Behind the last magnet row of a servo rotor we need an end piece that stops the magnets from moving backward and offers metal to drill away when the rotor is balanced.

With the magnets' rear face as datum: the shaft seat is 28.04 mm and runs on for 6 mm. The magnets lie between 24.5 and 27.5 mm radius and must not be magnetically bridged at their ends. The rotor is later pushed through a 56.6 mm stator bore, this end first.

It turns at up to 5000 rpm and may run 100 K above room temperature. It has to stay tight. One per motor, 4,000 a year.

Steel here would short the magnets' ends, so the ring is brass C360, which also turns and drills easily. It is a plain turned part from bar.

At 54 mm outside and 5 mm thick, its flat face covers the magnets up to 26.5 mm radius, and it passes the stator bore with 1.3 mm all round. It fits within the 6 mm of seat. The weight is about 71 g, and a gram drilled out at 23 mm radius corrects 23 g mm.

The 28 mm bore is 0.04 mm tight on the shaft. Brass grows more than steel: 28 × 8.5 × 10⁻⁶ × 100 = 0.024 mm over a 100 K rise, which leaves 0.016 mm of grip. That is thin, so epoxy on its front face backs up the fit. All edges have 0.5 mm chamfers, so it starts easily on the shaft and enters the bore without catching.

The model, in build123d:

```python
"""Balance ring."""

from build123d import *

LEAD_IN = 0.5
SEAT_D = 28
RING_D, RING_T = 54, 5


def half_section(*points):
    """A profile of (diameter, z) points, to revolve about z."""
    with BuildSketch(Plane.XZ) as profile:
        Polygon(*[(d / 2, z) for d, z in points], align=None)
    return profile.sketch.faces()[0]


def seat_bore(length):
    """The bore of a piece that is pressed on the shaft, from its rear face to its front face."""
    return [(SEAT_D + 2 * LEAD_IN, length), (SEAT_D, length - LEAD_IN), (SEAT_D, LEAD_IN), (SEAT_D + 2 * LEAD_IN, 0)]


with BuildPart() as ring:
    revolve(half_section((RING_D - 2 * LEAD_IN, 0), (RING_D, LEAD_IN), (RING_D, RING_T - LEAD_IN), (RING_D - 2 * LEAD_IN, RING_T), *seat_bore(RING_T)), Axis.Z)

result = ring.part
```
